- Joins two forearms to the blade that carries a wafer tray, and keeps the blade pointing straight ahead.
- Datum: front pivot axis, underside of the wrist.
- Pivots: two upright 10 mm pins, one 40 mm behind the other, each with bearings 10 x 19 x 5 at heights 0 to 5 and 17 to 22 mm. Screw heads on the pins add 2.8 mm.
- The forearms pass 1 mm below.
- Blade: 4.5 mm thick and 44 mm wide at its root, which begins 20 mm ahead of the datum. Its underside must lie 12 mm up. Four M4 x 16 countersunk screws, 11 mm to either side, 30 and 54 mm ahead.
- The wrist enters a slit whose upper edge is 28 mm above the datum. With the arm folded, the lock's wall is 80 mm behind it.
- Load: 0.5 kg, 280 mm ahead, and the blade's own 0.3 kg, 200 mm ahead.
- Vacuum to 0.001 Pa; 12 a year.

Height is scarce here, because the wrist travels through the slit with the blade. I make it one block of 6061-T6, 36 x 120 x 22 mm, milled from bar.

The rear part keeps the full 22 mm, so each pivot has a bearing at either face. With the screw heads it reaches 24.8 mm, 3.2 mm under the slit's edge. Payload and blade make 1.4 + 0.6 = 2 N m. Even if one pivot took it all, its bearings, 17 mm apart, would see only about 120 N.

From 18 mm ahead of the front pivot the block drops to 12 mm. This step is the blade's seat and sets the tray's height. It leaves 8.5 mm of wall in front of the bearing.

The M4 threads go right through. A 16 mm screw uses 4.5 mm in the blade and 11.5 mm in the seat, so its tip stays above the forearms.

Behind the rear pivot the block ends at 56 mm, 24 mm short of the lock's wall.

The part in CadQuery (millimetres):

```python
"""Wrist."""

import cadquery as cq

BEARING_FIT = 0.01
BEARINGS = {6800: (10, 19, 5)}


def corners(w, h, u=0, v=0):
    return [(u + i * w / 2, v + j * h / 2) for j in (-1, 1) for i in (-1, 1)]


def seat(code):
    return BEARINGS[code][1] - BEARING_FIT  # M7


LINK_PITCH = 40
LINK_T = 12
EYE_H = 22
WRIST_STEP = 18
LEAD_IN = 0.3  # the chamfer at the mouth of a bore
BLADE_HOLES = corners(22, 24, 0, 42)
PIVOTS = [(0, 0), (0, -LINK_PITCH)]


def bearing_seats():
    r = seat(6800) / 2
    depth = BEARINGS[6800][2]
    return (
        cq.Workplane("XZ")
        .polyline([
            (0, 0),
            (r + LEAD_IN, 0),
            (r, LEAD_IN),
            (r, depth),
            (16.5 / 2, depth),
            (16.5 / 2, EYE_H - depth),
            (r, EYE_H - depth),
            (r, EYE_H - LEAD_IN),
            (r + LEAD_IN, EYE_H),
            (0, EYE_H),
        ])
        .close()
        .revolve(360, (0, 0, 0), (0, 1, 0))
    )


def make_wrist():
    wrist = (
        cq.Workplane("XY", origin=(0, 4, 0))
        .box(36, 120, EYE_H, centered=(True, True, False))
        .edges("|Z")
        .fillet(10)
    )

    # the blade's seat
    wrist = wrist.cut(
        cq.Workplane("XY", origin=(0, WRIST_STEP + 30, LINK_T))
        .box(40, 60, EYE_H - LINK_T, centered=(True, True, False))
    )

    for x, y in PIVOTS:
        wrist = wrist.cut(bearing_seats().translate((x, y, 0)))

    return wrist.cut(
        cq.Workplane("XY").pushPoints(BLADE_HOLES).circle(4 / 2).extrude(LINK_T)
    )


result = make_wrist()
```
